- Carries a signal lamp round a painted 50 mm steel pole on a warehouse truck, about 2.1 m up, where shelf beams and load can knock it.
- Datum: the plane on which the lens stands, square to the pole.
- Lens: a ring of 3 mm polycarbonate, glued to the base, 116 mm across at the datum, flaring to 154 mm at 54 mm height. Shield it from knocks as far as its light, which must show all round, allows.
- A cap covers the lens; its skirt comes down to 48 mm above the datum.
- Circuit board: ring of 54 mm inside and 104 mm outside, three 3.2 mm holes on a 90 mm circle, underside 7 mm above the datum.
- The pole has an M4 thread 18 mm below the datum.
- One per truck, 1,200 trucks a year.

Holding the pole, seating the lens, carrying the board and guarding the lens can be one moulding, which suits ABS at 1,200 a year.

A collar 32 mm long slides over the pole and is fixed by one M4 screw. Its bore opens slightly downward for draft, from 50.6 mm at the top to 51.5 mm at the foot. Paint adds up to 0.2 mm to the pole's diameter, and tube and moulding can each be 0.2 mm off, which makes 0.6 mm in all. A closer bore of 50.1 mm at the top could be 0.5 mm too tight to slide on. A 4 mm disc carries the lens. Three bosses, 7 mm high, hold the board with self-tapping screws.

Three struts rise outside the lens, 0.5 mm from it and 2.5 mm thick. They keep scrapes off it and spread a knock, but they don't carry it: less than 1 N at the top bends a strut onto the lens, which takes the rest. So the lens is not shielded from hard knocks, though its light would allow more. Before the mould is made, each strut needs a rib, which the model still lacks, down the middle of its outer face, 20 mm deep and 2 to 3 mm thick, thinning downward for draft and running on under the disc to the collar. It hides hardly any more of the lens and makes the strut nearly 200 times as stiff, so that it takes about 100 N before it touches the lens. Harder knocks will still reach the lens. Between the struts the lens stays exposed, which is the price of light all round. They stand 120° apart and are 14 mm wide at the foot and 25 mm at the top, which leaves most of the lens in view. They end at 47 mm, just under the cap's skirt.

Because the lens flares upward, the struts lean outward all the way. The mould can open along the pole's axis without slides. Only the screw hole is drilled afterwards.

The model, in build123d:

```python
"""Lamp base."""

from math import acos, cos, radians, sin, tan
from build123d import *

WALL = 4
DRAFT = 1.5
POLE_D = 50
LAMP_D = (116, 154)
LAMP_HIGH = 54
STRUT_WIDE, STRUT_T, STRUT_HIGH, STRUT_ANGLES = (14, 25), 2.5, 47, (30, 150, 270)
LAMP_BOARD_Z = 7
LAMP_SCREW_CIRCLE = 90
LAMP_SCREW_DROP = 18


def outline(corners):
    """A face through corners (x, y) or (x, y, radius)."""
    points, edges, ends = [Vector(c[0], c[1]) for c in corners], [], []
    for k, (c, p) in enumerate(zip(corners, points)):
        a, b = (points[k - 1] - p).normalized(), (points[(k + 1) % len(points)] - p).normalized()
        if len(c) > 2 and c[2]:
            half = acos(a.dot(b)) / 2
            ends.append((p + a * (c[2] / tan(half)), p + (a + b).normalized() * (c[2] / sin(half) - c[2]), p + b * (c[2] / tan(half))))
        else:
            ends.append((p,))
    for here, after in zip(ends, ends[1:] + ends[:1]):
        if len(here) == 3:
            edges.append(Edge.make_three_point_arc(*here))
        if (after[0] - here[-1]).length > 1e-5:
            edges.append(Edge.make_line(here[-1], after[0]))
    return facing_up(Face(Wire(edges)))


def facing_up(face):
    return face if face.normal_at().Z > 0 else -face


def both_sides(corners):
    """Half an outline, and its mirror image about x = 0."""
    return [*corners, *((-c[0], *c[1:]) for c in reversed(corners) if c[0])]


def shifted(path, by):
    """An open path moved sideways, to its left; corners keep their centres."""
    points, out = [Vector(c[0], c[1]) for c in path], []
    lefts = [Vector(0, 0, 1).cross((b - a).normalized()) for a, b in zip(points, points[1:])]
    for c, p, m, n in zip(path, points, lefts[:1] + lefts, lefts + lefts[-1:]):
        q = p + (m + n) * (by / (1 + m.dot(n)))
        out.append((q.X, q.Y, max(c[2] - by * (1 if m.cross(n).Z > 0 else -1), 0.5)) if len(c) > 2 else (q.X, q.Y))
    return out


def disc(d, x=0, y=0):
    return Pos(x, y) * Face(Wire.make_circle(d / 2))


def lathe(profile):
    """A half section (radius, z), to be revolved about Z."""
    return Plane.XZ * outline(profile)


def level(z):
    return Plane.XY.offset(z)


def side_view(x):
    """Sketch plane (y, z) at x; it extrudes toward +x."""
    return Plane.YZ.offset(x)


def polar(r, angle, about=(0, 0)):
    return about[0] + r * cos(radians(angle)), about[1] + r * sin(radians(angle))


def ring_of(d, count, start=0, about=(0, 0)):
    return [polar(d / 2, start + 360 * k / count, about) for k in range(count)]


def holes(d, points, plane, depth):
    """Holes in the piece being built, at points of a plane and along its normal."""
    extrude([plane * disc(d, *p) for p in points], amount=depth, mode=Mode.SUBTRACT)


def cone(d, at, z0, z1, angle=DRAFT, plane=Plane.XY):
    """Two sections to loft between, for a round boss or well: a disc d across at z0, and one at z1 whose edge leans in by angle."""
    return [plane.offset(z0) * disc(d, *at[:2]), plane.offset(z1) * disc(d - 2 * abs(z1 - z0) * tan(radians(angle)), *at[:2])]


LENS_LINE = [(LAMP_D[0] / 2, 0), (LAMP_D[1] / 2 - 4, 24, 30), (LAMP_D[1] / 2, LAMP_HIGH)]


def lamp_moulding():
    """Origin where the lens stands on it."""
    r, rim, (foot, top) = POLE_D / 2, LAMP_D[0] / 2, STRUT_WIDE
    with BuildPart() as strut:
        extrude(lathe([(rim - 2, 0), (rim - 2, -WALL), (rim + 1, -WALL), *shifted(LENS_LINE, -0.5 - STRUT_T)[1:], *shifted(LENS_LINE, -0.5)[:0:-1], (rim + 0.6, 0)]), amount=top, both=True)
        extrude(side_view(0) * outline(both_sides([(foot / 2, -WALL), (top / 2, STRUT_HIGH)])), amount=LAMP_D[1], mode=Mode.INTERSECT)
    with BuildPart() as base:
        revolve(lathe([(r + 0.75, -32), (r + 3.2, -32), (r + 3.6, -WALL, 2), (rim, -WALL), (rim + 0.2, -WALL / 2), (rim + 0.2, 0), (r + 0.3, 0)]))  # the bore leaves room for the pole's paint and for tolerances
        add([strut.part.rotate(Axis.Z, angle) for angle in STRUT_ANGLES])
        for at in ring_of(LAMP_SCREW_CIRCLE, 3, 30):
            loft(cone(7, at, 0, LAMP_BOARD_Z, 1))
        holes(2.3, ring_of(LAMP_SCREW_CIRCLE, 3, 30), level(LAMP_BOARD_Z), -LAMP_BOARD_Z - 2)
    return base.part


with BuildPart() as base:
    add(lamp_moulding())
    holes(4.5, [(0, -LAMP_SCREW_DROP)], Plane.XZ, -POLE_D)

result = base.part
```
